- The upright pin on which a steered wheel's knuckle turns, on a small delivery robot.
- Datum: inside face of the fork's lower ear.
- Fork: two steel ears, each 8 mm thick and 61.5 mm apart inside, with 16 mm holes in line.
- Knuckle: two bronze bushes of 16.02 mm bore, from 1.5 to 16.5 mm and from 34.5 to 49.5 mm above the datum.
- The pin must stay put in the fork while the knuckle turns 30 degrees. Securing it must not use up the knuckle's end play of 0.3 to 0.5 mm.
- Hard bump: 1.84 kN on the wheel, 60 mm outboard of the pin.
- Grit gets in; the pin must come out for new bushes.
- Needed: 200 a year.

The bump puts 110 N m on the pin. The ears, 69.5 mm apart at their middles, answer with 1.6 kN each. At the upper bush, 23.5 mm from its ear, that bends the pin with 37 N m, or 93 MPa in a 16 mm shank.

Strength is easy; wear in grit is the problem. So the pin is turned from 16MnCr5, its shank case-hardened 0.6 mm deep and ground to 15.97 mm, which leaves 0.05 mm in the bushes.

A 24 mm head rests on the upper ear, and an M12 end below takes a nut and washer. The shank is 78.6 mm long and the fork 77.5 mm over its ears. Shims of 16 x 22 mm between the lower ear and the washer, 1.2 mm in a fork of just that width, are picked to stand 0.1 mm past the shank's shoulder. So the washer meets the shoulder after drawing the ears together by only 0.1 mm, and the knuckle keeps its play. The nut gets 40 N m and no more, which pulls with about 17 kN: between its 13 mm bore and the shoulder's chamfer the washer bears on only 39 mm², at 430 MPa.

The washer has shims because forks vary: those under the knuckle, 1 mm as drawn, go up to 2.2 mm. With a 77.4 mm shank and no shims at the washer, a fork 1.2 mm wider would have to be drawn in by 1.3 mm, which uses up the play; one more than 0.1 mm narrower would leave the pin loose. The 78.6 mm shank fits the widest fork without shims, and every other fork with them.

Two flats, 19 mm apart on the head, hold the pin against the nut. A 9.5 mm neck gives the thread its run-out.

The nut alone doesn't surely keep the pin from turning with the knuckle. Once the washer is on the shoulder, the nut clamps the ears no harder, and in the bump the bushes, 33 mm apart, press on the pin with 3.3 kN each, twice what the ears do. So the fork's designer is asked for a 6 mm square steel bar, 20 mm long, welded across the top of the upper ear on the side away from the wheel. Its near face stands 9.7 mm from the middle of the hole, 0.2 mm off one of the head's flats, and stops the pin within 2 degrees. The bar leaves no room for a spanner on the flats, so it also holds the pin while the nut is tightened.

The part in FreeCAD (millimetres):

```python
"""Kingpin. z = 0 is the underside of the head, 69.5 mm above the brief's datum; the thread points down."""

import FreeCAD as App
import Part
from FreeCAD import Vector

AXLE_Z = 165
KINGPIN_D = 16
KNUCKLE_H = 48
LEVER_T = 10
YOKE_T = 8
LEVER_Z = AXLE_Z + KNUCKLE_H / 2
KINGPIN_PLAY, KINGPIN_SHIM = 0.5, 1  # shims of up to 2.2 are picked to leave 0.3 to 0.5 of end play under each knuckle
YOKE_LOW, YOKE_HIGH = AXLE_Z - KNUCKLE_H / 2 - KINGPIN_PLAY - KINGPIN_SHIM, LEVER_Z + LEVER_T + 2
SIDES = (1, -1)


def slab(x, y, z):
    """A block between two values on each axis."""
    return Part.makeBox(abs(x[1] - x[0]), abs(y[1] - y[0]), abs(z[1] - z[0]), Vector(min(x), min(y), min(z)))


def turned(points):
    """Revolves corners (diameter, z) about z."""
    corners = [Vector(d / 2, 0, z) for d, z in points]
    face = Part.Face(Part.makePolygon(corners + corners[:1]))
    return face.revolve(Vector(0, 0, 0), Vector(0, 0, 1), 360)


def spool(start, outside, edge=0.5):
    """Corners (diameter, z) of a turned piece from its steps (diameter, z at the step's end), with the edges chamfered."""
    sharp, points = [], []
    before = start
    for d, z in outside:
        sharp += [(d, before), (d, z)]
        before = z
    sharp += [(0, before), (0, start)]
    for a, b, c in zip(sharp[-1:] + sharp[:-1], sharp, sharp[1:] + sharp[:1]):
        u = Vector((b[0] - a[0]) / 2, b[1] - a[1], 0)
        v = Vector((c[0] - b[0]) / 2, c[1] - b[1], 0)
        if b[0] and u.cross(v).z > 0 and min(u.Length, v.Length) > 2.2 * edge:
            for k, w in ((-edge / u.Length, u), (edge / v.Length, v)):
                points.append((b[0] + 2 * k * w.x, b[1] + k * w.y))
        else:
            points.append(b)
    return points


EAR_SHIM = 1.2  # between the lower ear and the washer, picked to stand 0.1 past the shank's shoulder; the widest fork needs none
KINGPIN_L = YOKE_HIGH - YOKE_LOW + 2 * YOKE_T + EAR_SHIM
KINGPIN = spool(-KINGPIN_L - 19, [(12, -KINGPIN_L - 2.5), (9.5, -KINGPIN_L + 0.1), (KINGPIN_D - 0.03, 0), (24, 6)], edge=0.6)
KINGPIN_FLATS = 19  # a bar on the upper ear stands against one of them and keeps the pin from turning


def spanner_flats(shape, across, span):
    for s in SIDES:
        shape = shape.cut(slab((s * across / 2, s * across), (-across, across), span))
    return shape


pin = turned(KINGPIN)
pin = spanner_flats(pin, KINGPIN_FLATS, (0, 6))

result = pin
Part.show(result)
```
